- Backs the rubber disc that shuts off the supply in an air valve, and is pushed down 1.8 mm to open.
- The disc is NBR, 7.1 mm across and 1.2 thick, cured in place on this part. Its face is the datum; depths go down from it.
- Seat above: a ridge 6.0 to 6.6 mm across. Once it has sunk 0.2 mm into the rubber, three rests reaching outward from 6.3 mm across must stop this part.
- Guide: three ribs that leave 8.5 mm.
- Spring below: 5.2 mm outside, 0.5 mm wire, pressing up with 4 to 7 N. It stands in a fixed cup whose rim comes up to depth 2.6 and whose floor comes up to 6.2.
- Air presses it shut with 47 N at 15 bar; a stem opens it with 51 N on the rubber's centre.
- 100,000 a year.

Rubber cures at a heat that would soften acetal, so the core is metal. At 100,000 a year, cold heading from brass C260 wire wastes no metal. One blow upsets the head and a second sinks the cup.

The head is 8.2 mm across, 0.3 mm under the ribs. It is 2.1 mm thick, which leaves 0.5 mm to the spring cup's rim at the lowest point. The cup takes the rubber flush and leaves a rim 0.55 mm wide. That rim lands on the three rests, so the ridge can't cut deeper into the rubber.

A spigot of 3.8 × 2 mm centres the spring, whose inside is 4.2 mm. It is also about the size of wire to start from: the head's 63 mm³ is 5.6 mm of such wire, or 1.5 diameters, which one blow can upset without buckling.

Edges are rounded by 0.2 mm, as heading doesn't fill sharp corners.

CAD program (FreeCAD, mm):

```python
"""Poppet core. z = 0 is the face that the spring bears on, and z runs up: the rubber's face, from which the brief's depths go down, is at z = 2.1."""

import FreeCAD as App
import Part
from FreeCAD import Vector

BLEND = 0.3
POPPET_D, POPPET_T, POPPET_EDGE, SPIGOT_D, SPIGOT_L, PAD_D, PAD_T = 8.2, 0.9, 0.2, 3.8, 2, 7.1, 1.2


def make_poppet_pad():
    pad = Part.makeCylinder(PAD_D / 2, PAD_T)
    bottom_edge = min(pad.Edges, key=lambda e: e.CenterOfMass.z)
    return pad.makeFillet(BLEND, [bottom_edge])


core = Part.makeCylinder(POPPET_D / 2, POPPET_T + PAD_T)
spigot = Part.makeCylinder(SPIGOT_D / 2, SPIGOT_L, Vector(0, 0, -SPIGOT_L))
core = core.fuse(spigot).removeSplitter()
core = core.makeFillet(POPPET_EDGE, [e for e in core.Edges if isinstance(e.Curve, Part.Circle)])
core = core.cut(make_poppet_pad().translated(Vector(0, 0, POPPET_T)))

result = core.removeSplitter()
Part.show(result)
```
